The filter basket of a pool robot empties through its foot. We need the door: it lets water in, and drops open over the bin.

Datum: centre of the basket's underside, 116 (x) by 206 mm (y).
- **Basket:** opening 87.4 x 177.4 mm. Hinge ears at x ±24 to ±30, with 4 mm pins along x at y -111.2, z 5. At y 103 a catch 10 mm wide stands out 2.4 mm; its top is at z 24. The basket's moulding gate leaves a mark on its underside at x 54, y 0.
- **Inlet collar on the robot's floor:** outside 35 x 165 mm at its foot (z -30), tapering 0.6° a side, centred at x -21, top at z 18. The basket lifts straight off it.
- **Springs:** at (4, ±94), 17 mm across, 1.6 mm wire, 36 N each, from z -29.3, 26.8 mm long when fitted.
- **Rubber inlet flap:** lies at z 30; 4 mm plugs at x -34, y ±20 and ±60, grip 2.5 mm.
- **Filter:** as it clogs, the water inside the basket stands up to 0.05 bar above the water round it, and presses the door down.

30,000 a year, in chlorinated water.

Polypropylene suits a door with a snap that is bent at every emptying. It also stands chlorine, and at this volume one moulding replaces plate, inlet and latch.

The plate is 2.5 mm thick. A chimney rises from it to z 30 and slides over the floor's collar, on the same taper, with 0.3 mm a side. Its top carries the flap.

The filter's pressure bears on the whole plate, and the springs push back only at its two ends, so ribs 14 mm deep run under the plate, three along it and four across. Small tapered studs centre the springs.

The latch is a tongue 2.8 mm thick with a window that drops over the basket's catch. It overlaps the catch by 1.6 mm. Bending it that far, 24 mm above its root, strains it by about 1.2 % (1.5 x 2.8 x 1.6 / 24²), which polypropylene takes again and again.

The hinge pins press into the door's lugs and turn in the basket's ears. On top, a 6 mm tongue enters the frame along one long edge.

CAD program (CadQuery, mm):

```python
"""Basket door."""

import cadquery as cq
from math import radians, tan

WALL = 2.5
DRAFT = 0.6
SIDES = (-1, 1)
PIN_SEAT = 3.92
FLOOR_Z = 12
TUB_WALL = 2.7
SLOT_X = 190
SLOT_W = 30
SLOT_L = 160
RUBBER_PLUG = 4
SPRING_AT = (215, 94)
SPRING_D = 17
SPRING_WIRE = 1.6
BASKET_X = 211
BASKET = (116, 206)
BASKET_Z = 44
DOOR_HINGE = (-111.2, 5)
DOOR_LUG_X = 30
DOOR_CATCH_Z = 24
CHIMNEY_H, CHIMNEY_PLAY, FLAP_PLUGS, DOOR_RIB = 30, 0.3, (-60, -20, 20, 60), 14
LEDGE = 14.3
BASKET_GATE = (54, 0)
TAPER = tan(radians(DRAFT))


def slab(x0, x1, y0, y1, z0, z1, draft=0):
    """A block, as given at z0 and narrowing toward z1."""
    width, length, high = abs(x1 - x0), abs(y1 - y0), z1 - z0
    foot = cq.Workplane("XY", origin=((x0 + x1) / 2, (y0 + y1) / 2, z0)).rect(width, length)
    if not draft:
        return foot.extrude(high)
    by = abs(high) * tan(radians(draft))
    return foot.workplane(offset=high).rect(width - 2 * by, length - 2 * by).loft(ruled=True)


def chimney(by, z0, z1):
    """Slides over the chassis's collar, along the same taper."""
    gap = WALL + CHIMNEY_PLAY - (BASKET_Z + z0 - FLOOR_Z - TUB_WALL + 1) * TAPER
    foot, top = [
        cq.Sketch().rect(SLOT_W + 2 * out, SLOT_L + 2 * out).vertices().fillet(2 + out).reset()
        for out in (gap - by, gap - by - (z1 - z0) * TAPER)
    ]
    return (
        cq.Workplane("XY", origin=(SLOT_X - BASKET_X, 0, z0))
        .placeSketch(foot, top.moved(cq.Location(cq.Vector(0, 0, z1 - z0))))
        .loft(ruled=True)
    )


def door_ribs():
    """Under the door against the filter's pressure; the hinge ends of the outer two stop the open door on the basket's outer wall. On top, a tongue that enters the frame along one long edge."""
    x, edge, out = SLOT_X - BASKET_X + SLOT_W / 2 + 4.5, BASKET[0] / 2 - 6, BASKET[0] / 2 - LEDGE - 0.3
    ribs = [(u - 0.95, u + 0.95, start, 84) for u, start in ((-edge, -84), (edge / 2, -70), (edge, -84))]
    ribs += [(x, edge, v - 0.95, v + 0.95) for v in (-60, -20, 20, 60)]
    return [
        *(slab(*rib, -WALL, -WALL - DOOR_RIB, draft=DRAFT) for rib in ribs),
        slab(out - 2, out, -84, 84, 0, 6, draft=2),
    ]


def door_catch():
    return slab(-5.5, 5.5, BASKET[1] / 2 + 0.1, 140, DOOR_CATCH_Z - 8, DOOR_CATCH_Z + 0.1)


(y, z), wall, x = DOOR_HINGE, BASKET[1] / 2, SLOT_X - BASKET_X
springs = [(SPRING_AT[0] - BASKET_X, s * SPRING_AT[1]) for s in SIDES]

door = slab(-BASKET[0] / 2, BASKET[0] / 2, -wall, wall, -WALL, 0).edges("|Z").fillet(3)
door = door.union(chimney(-2.2, 0, CHIMNEY_H))

spring_r = (SPRING_D - 2 * SPRING_WIRE - 1) / 2
for u, v in springs:
    boss = cq.Solid.makeCone(
        spring_r, spring_r - 3 * tan(radians(20)), 3, cq.Vector(u, v, -WALL), cq.Vector(0, 0, -1)
    )
    door = door.union(cq.Workplane(obj=boss))

for rib in door_ribs():
    door = door.union(rib)

for s in SIDES:
    x0, x1 = s * (DOOR_LUG_X + 0.3), s * (DOOR_LUG_X + 8.3)
    door = (
        door.union(slab(x0, x1, y - 1.5, 1 - wall, -WALL, 0))
        .union(slab(x0, x1, y - 1.5, y + 1.5, -1, z))
        .union(cq.Workplane("YZ", origin=(x0, y, z)).circle(8.6 / 2).extrude(x1 - x0))
    )

door = door.union(slab(-10, 10, wall - 1, wall + 3.3, -WALL, 0))
door = door.union(slab(-10, 10, wall + 0.5, wall + 3.3, 0, DOOR_CATCH_Z + 9, draft=DRAFT))

mouth = slab(x - 8, x + 16.5, -SLOT_L / 2 - 1, SLOT_L / 2 + 1, CHIMNEY_H - 3, CHIMNEY_H).edges("|Z").fillet(3)
pin_holes = cq.Workplane("YZ", origin=(0, y, z)).circle(PIN_SEAT / 2).extrude(90, both=True)
plug_holes = (
    cq.Workplane("XY", origin=(x - 13, 0, CHIMNEY_H - 3))
    .pushPoints([(0, v) for v in FLAP_PLUGS])
    .circle(RUBBER_PLUG / 2)
    .extrude(3)
)
spring_holes = (
    cq.Workplane("XY", origin=(0, 0, -WALL))
    .pushPoints(springs)
    .circle((SPRING_D - 9) / 2)
    .extrude(-3)
)
door = (
    door.cut(chimney(0, -WALL, CHIMNEY_H - WALL))
    .cut(mouth)
    .cut(door_catch())
    .cut(pin_holes)
    .cut(plug_holes)
    .cut(spring_holes)
)

# clears the frame's gate mark
door = door.cut(cq.Workplane("XY", origin=(*BASKET_GATE, 0)).circle(5 / 2).extrude(-0.8))

result = door
```
